- End wall of a vane pump's first stage, and bearing for the shaft's front journal.
- Datum: shaft axis in the face toward the motor; z into the pump.
- Journal 14.96 across, 2,800 rpm, oil-fed from z 0. The 41.92 rotor drum starts at z 14.03 and runs against this wall.
- Bearing load: half of 1 bar on a 41.92 x 20 drum, 42 N.
- A lip seal, 21 outside and 3 high, must keep the journal's oil out of the stage.
- Toward the pump sits a 72 x 66 block, toward the motor a larger one; M5 screws at x ±29, y ±26 clamp the stack. Two 4 mm dowels at (±30, 14) stay in this plate.
- Gas passes at (−27, −14), 8 across. Bleed air passes at (30, −7); a spring with 3 bore and 3.4 outside rests on the motor-side face there.
- Oil at 70 °C. 1,500 a year.

The drum passes this wall with 0.03 to spare, so flatness matters most. The plate is a 72 x 66 x 14 block of cast iron, milled and then ground on both faces. Iron grinds well and runs well against an oiled journal, so the plate is its own bearing.

The bore is 15, which gives the journal 0.04 of play for the oil film. The seal's seat, 21 across and 3.2 deep, is cut from the drum's side and leaves 10.8 of bearing. That makes 42 N over 15 × 10.8 mm, only 0.26 MPa.

Dowel holes are 3.99, so the 4 mm pins stay tight; the screws pass through 5.5 holes. The gas hole is a straight 8.

The bleed hole is only 2 across. That is less than the spring's 3 mm bore, so the spring stands on solid iron while air passes through its middle.

The model, in build123d:

```python
"""Front plate."""

from build123d import *

UP = (0, 0, 1)
DOWN = (0, 0, -1)
CLEAR = {3: 3.4, 4: 4.5, 5: 5.5, 6: 6.6}
SUCTION = (-27, -14)
BALLAST = (30, -7)
FRONT_L = 14
BLOCK_W, BLOCK_H = 72, 66
STACK_SCREWS = [(x, y) for x in (-29, 29) for y in (-26, 26)]
DOWELS = [(-30, 14), (30, 14)]
DOWEL_SEAT = 3.99
DOWEL_HOLE = 4.1
SUCTION_D = 8
JOURNAL_BORE = 15
JOURNAL_SEAL = (21, 3.2)
OIL_D = 2


def rod(start, direction, d, length, mode=Mode.ADD):
    add(Solid.make_cylinder(d / 2, length, Plane(start, z_dir=direction)), mode=mode)


def drill(places, direction, d, depth):
    for place in places:
        rod(place, direction, d, depth, Mode.SUBTRACT)


def pump_block(length, dowel=DOWEL_HOLE):
    """The blank of every stator and plate: four screws and two dowels pass through it."""
    with BuildPart() as blank:
        with BuildSketch():
            RectangleRounded(BLOCK_W, BLOCK_H, 6)
        extrude(amount=length)
        drill([(*p, 0) for p in STACK_SCREWS], UP, CLEAR[5], length)
        drill([(*p, 0) for p in DOWELS], UP, dowel, length)
    return blank.part


def bearing_plate(length):
    with BuildPart() as plate:
        add(pump_block(length, DOWEL_SEAT))
        Hole(JOURNAL_BORE / 2)
    return plate.part


with BuildPart() as plate:
    add(bearing_plate(FRONT_L))
    drill([(0, 0, FRONT_L)], DOWN, *JOURNAL_SEAL)
    drill([(*SUCTION, 0)], UP, SUCTION_D, FRONT_L)
    drill([(*BALLAST, 0)], UP, OIL_D, FRONT_L)

result = plate.part
```
